The cheek closes the left end of a barbecue's firebox above the rim and carries one lid pivot. Datum: the outer face of the rear wall's side flange; y rearward, z up from the rim, "out" meaning away from the fire.

The flange covers y 233 to 251, up to z 140. The rim is flat from 0 to 14.5 mm out, and the cheek is welded to both.

- Pivot pin, 8 mm: y 226, z 116.
- M6 lid stop, also through the flange: y 241, z 73.
- Rack holes, 4 mm: y 46 and 81, z 88 and 100.

The lid's end swings 3 mm out from datum and beyond (2 mm at the pivot). Open, it comes down to z 68 at the rear; shut, its lower edge rises forwards from y 122, z 97 to y 52, z 170, then comes down in front of the cheek, past y -2, z 116 to y -16, z 6.

A 60 N shove on the open lid puts 370 N on the stop and about 400 N on the pivot. 250 °C, grease, rain. 40,000 a year.

Enamel on 1 mm DC01 stands the heat and the grease. The cheek is pressed, trimmed and pierced, then welded into the firebox and enamelled with it.

The upper rear corner stays flat on the datum, where it lies against the wall's flange and carries the pivot and the stop. Most of the rest is a pad pressed 8 mm outwards. That puts most of the foot 8 to 9 mm out, near the middle of the rim's flat, where there is room for the weld. The 45° step round the pad also stiffens the sheet.

The pad ends at y 229, and the bend at its foot runs out by y 230, 3 mm ahead of the wall's flange. So the cheek lies flat against the flange over its whole height, and can be welded to it down to the rim. A pad that ran on past the rear edge would stand 8 mm off the flange below z 64 and leave a slot 8 mm wide and about 60 mm high, where hot gas and grease get out. Behind the pad the foot stands 0 to 1 mm out, at the inner edge of the rim's flat, which leaves 13.5 mm of flat outside it for the weld.

The pad must keep out of the lid's way. Its top edge at the rear is at z 64, under the lid's lowest point at 68, and its sloping edge keeps about 9 mm from the shut lid's, its front edge about 16 mm.

At the stop, 370 N on a 6 mm screw in 1 mm sheet is 62 MPa of bearing, even without the flange's help. The 60 mm corner at the front keeps about 10 mm inside the shut lid's edge.

The model, in FreeCAD:

```python
"""Left cheek. x is rearward, y up from the rim; z is 0 on the datum, and outward is -z."""

import FreeCAD as App
import Part
from FreeCAD import Vector
from math import copysign, degrees, radians, tan

FIRE_T = 1
CLEAR_8 = 8.6
CLEAR_6 = 7
TOP = 924
RIM = TOP + FIRE_T
WALL_Y = 250
CHEEK_STEP = 8
CHEEK_H = 140
CHEEK = ((WALL_Y + FIRE_T, 0, 0), (WALL_Y + FIRE_T, CHEEK_H, 3), (20, CHEEK_H, 60), (-18, 0, 0))  # y, height, corner radius
CHEEK_PAD = ((229, -30, 16), (229, 64, 16), (141, 64, 4), (72, 136, 24), (24, 112, 44), (-7, -30, 16))  # ends ahead of the wall's flange
CHEEK_HOLES = [(x, y) for x in (46, 81) for y in (88, 100)]  # for a warming rack
PIVOT_Y = 226
PIVOT_Z = 1041
STOP_Y = 241
STOP_Z = 998


def rounded(corners, z=0, inset=0):
    """A closed wire from counterclockwise corners (x, y, radius), moved inward by inset."""
    points = [Vector(x, y, z) for x, y, _ in corners]
    bends = []
    for i, (_, _, r) in enumerate(corners):
        p = points[i]
        u = (p - points[i - 1]).normalize()
        v = (points[(i + 1) % len(points)] - p).normalize()
        in_u = Vector(-u.y, u.x, 0)
        in_v = Vector(-v.y, v.x, 0)
        t = r * tan(u.getAngle(v) / 2)
        reach = copysign(r, u.cross(v).z) - inset  # negative in a hollow corner
        start = p - u * t + in_u * inset
        end = p + v * t + in_v * inset
        middle = start + in_u * reach - (in_u + in_v).normalize() * reach
        bends.append((start, middle, end))
    edges = []
    for (start, middle, end), following in zip(bends, bends[1:] + bends[:1]):
        if (end - start).Length > 1e-6:
            edges.append(Part.Arc(start, middle, end).toShape())
        edges.append(Part.LineSegment(end, following[0]).toShape())
    return Part.Wire(edges)


def tapered(foot, top):
    """A solid with flat and conical sides between two parallel outlines."""
    faces = [Part.Face(foot), Part.Face(top)]
    for a, b in zip(foot.Edges, top.Edges):
        a0, a1 = a.valueAt(a.FirstParameter), a.valueAt(a.LastParameter)
        b0, b1 = b.valueAt(b.FirstParameter), b.valueAt(b.LastParameter)
        if isinstance(a.Curve, Part.Circle):
            angle = degrees(a.LastParameter - a.FirstParameter)
            faces.append(Part.makeLine(a0, b0).revolve(a.Curve.Center, a.Curve.Axis, angle))
        else:
            faces.append(Part.Face(Part.makePolygon([a0, a1, b1, b0, a0])))
    skin = Part.makeCompound(faces)
    skin.sewShape()
    return Part.makeSolid(skin.Shells[0])


def cheek_form(wall):
    """The raised pad of the right cheek; z is outward."""
    grow = (wall - FIRE_T) * tan(radians(22.5))
    pad = tapered(
        rounded(CHEEK_PAD, wall, -grow),
        rounded(CHEEK_PAD, wall + CHEEK_STEP, CHEEK_STEP - grow),
    )
    form = Part.makeBox(400, 260, 20, Vector(-70, -70, wall - 20)).fuse(pad)
    foot = []
    for edge in form.Edges:
        c = edge.CenterOfMass
        if abs(c.z - wall) < 0.1 and -60 < c.x < 320 and -60 < c.y < 180:
            foot.append(edge)
    form = form.makeFillet(3 - wall, foot)
    top = [e for e in form.Edges if e.CenterOfMass.z > wall + CHEEK_STEP - 0.1]
    return form.makeFillet(2 + wall, top)


CHEEK_PIERCED = [(4, CHEEK_HOLES), (CLEAR_8, [(PIVOT_Y, PIVOT_Z - RIM)]), (CLEAR_6, [(STOP_Y, STOP_Z - RIM)])]


def make_right_cheek():
    rim = Part.Face(rounded(CHEEK, -300)).extrude(Vector(0, 0, 600))
    cheek = cheek_form(FIRE_T).cut(cheek_form(0)).common(rim)
    for d, places in CHEEK_PIERCED:
        for x, y in places:
            cheek = cheek.cut(Part.makeCylinder(d / 2, 40, Vector(x, y, -20)))
    return cheek


result = make_right_cheek().mirror(Vector(0, 0, 0), Vector(0, 0, 1))
Part.show(result)
```
